In a servo weighing under 50 g, this wheel takes the drive from a hardened 9-tooth pinion to the shaft that turns the output. The pinion stands 6.75 mm away, with module 0.3, 25° pressure angle, +0.3 profile shift and 3.4 mm of tooth length. The wheel's shaft offers ten teeth of module 0.4, also 25° and +0.3, turned down to 4.3 mm across with 3.24 mm roots, over 2.8 mm up to a shoulder. Stall torque is 0.30 N·m, in grease. A neighbouring gear of 4.71 mm radius turns 10.5 mm away at the same height. 30,000 wheels a year.

A tooth force of 0.30 / 0.0054 = 56 N sets the width. I use the whole 2.8 mm of the shaft's seat, which brings the load to 20 N per millimetre. The pinion's teeth are longer, so they cover the wheel.

The centre distance gives 36 teeth, a 4:1 reduction. With a −0.3 shift the wheel is 11.22 mm across, and it clears the neighbouring gear by 0.18 mm.

The material is 7075-T6 for its weight, hobbed and then hard anodised. This is a compromise: I estimate a contact pressure above 900 MPa at stall, at the edge of denting, so stalls must be short and the wheel needs a test.

Torque leaves through a broached hole with ten grooves, 4.28 mm across for a 0.02 mm press on the stubs. Its 3.3 mm core is a stock drill size. 2.8 mm of metal remains between the hole and the outer tooth roots.

The model, in build123d:

```python
"""Third wheel."""

import math
from build123d import *

STAGES = [(0.3, 9, 30, 5.85), (0.3, 9, 36, 6.75), (0.3, 9, 36, 6.75), (0.4, 10, 38, 9.7)]
PRESSURE_ANGLE, PINION_SHIFT, PINION_ADDENDUM = 25, 0.3, 0.9  # 25 degrees thickens the aluminium wheels' roots
BACKLASH, WHEEL_BACKLASH = (0.025, 0.025, 0.02, 0.035), (0.02, 0.02, 0.02, 0)  # off each stage's pinion, and off its wheel
PRESS = 0.02  # interference of the wheels' broached holes
WHEEL = {1: (19.2, 1.0, 2.9), 2: (21.45, 1.0, 2.9), 3: (18.3, 2.8, 4.3)}


def polar(origin, radius, angle):
    return origin[0] + radius * math.cos(math.radians(angle)), origin[1] + radius * math.sin(math.radians(angle))


def tip_d(form):
    return form["module"] * (form["teeth"] + 2 * form["addendum"] + 2 * form["shift"])


def root_d(form):
    return form["module"] * (form["teeth"] - 2.5 + 2 * form["shift"])


def involute(angle):
    return math.tan(angle) - angle


def tooth_flank(form, tip=None, root=None):
    """One involute flank from root to tip, as (radius, degrees off the tooth's middle)."""
    pressure, pitch = math.radians(PRESSURE_ANGLE), form["module"] * form["teeth"] / 2
    base, tip, root = pitch * math.cos(pressure), (tip or tip_d(form)) / 2, (root or root_d(form)) / 2
    half = (form["module"] * (math.pi / 2 + 2 * form["shift"] * math.tan(pressure)) - form["backlash"]) / (2 * pitch) + involute(pressure)
    start = max(base, root)
    flank = [(r, math.degrees(half - involute(math.acos(base / r)))) for r in (start + (tip - start) * part for part in (0, 0.12, 0.35, 0.65, 1))]
    return [(root, flank[0][1])] * (root < start) + flank


def toothed(form, **sizes):
    """A gear's outline, with a tooth on +x."""
    flank, teeth, at = tooth_flank(form, **sizes), form["teeth"], lambda r, a: polar((0, 0), r, a)
    (root, foot), (tip, land) = flank[0], flank[-1]
    with BuildSketch(mode=Mode.PRIVATE) as outline:
        with BuildLine():
            for middle in (360 * k / teeth for k in range(teeth)):
                for side in (-1, 1):
                    points = [at(r, middle + side * a) for r, a in flank]
                    if len(points) == 6:
                        Line(*points[:2])
                    ThreePointArc(*points[-5:-2])
                    ThreePointArc(*points[-3:])
                ThreePointArc(at(tip, middle - land), at(tip, middle), at(tip, middle + land))
                ThreePointArc(at(root, middle + foot), at(root, middle + 180 / teeth), at(root, middle + 360 / teeth - foot))
        make_face()
    return outline.sketch


def pinion_form(stage):
    module, teeth, _, _ = STAGES[stage]
    return {"module": module, "teeth": teeth, "shift": PINION_SHIFT, "addendum": PINION_ADDENDUM, "backlash": BACKLASH[stage]}


def wheel_form(stage):
    """The wheel takes what is left of the profile shift that the centre distance asks for."""
    (module, pinion, teeth, centres), pressure = STAGES[stage], math.radians(PRESSURE_ANGLE)
    working = math.acos(module * (pinion + teeth) / 2 * math.cos(pressure) / centres)
    shift = (pinion + teeth) * (involute(working) - involute(pressure)) / (2 * math.tan(pressure)) - PINION_SHIFT
    return {"module": module, "teeth": teeth, "shift": round(shift, 2), "addendum": 1, "backlash": WHEEL_BACKLASH[stage]}


def stub_hole(k):
    """The toothed hole that takes the pinion's stubs; its root is the next stock drill."""
    return dict(form=pinion_form(k), tip=WHEEL[k][2] - PRESS, root=math.ceil(20 * root_d(pinion_form(k)) + 1) / 20)


k = 3

with BuildPart() as wheel:
    with BuildSketch():
        add(toothed(wheel_form(k - 1)))
        add(toothed(**stub_hole(k)), mode=Mode.SUBTRACT)
    extrude(amount=WHEEL[k][1])

result = wheel.part
```
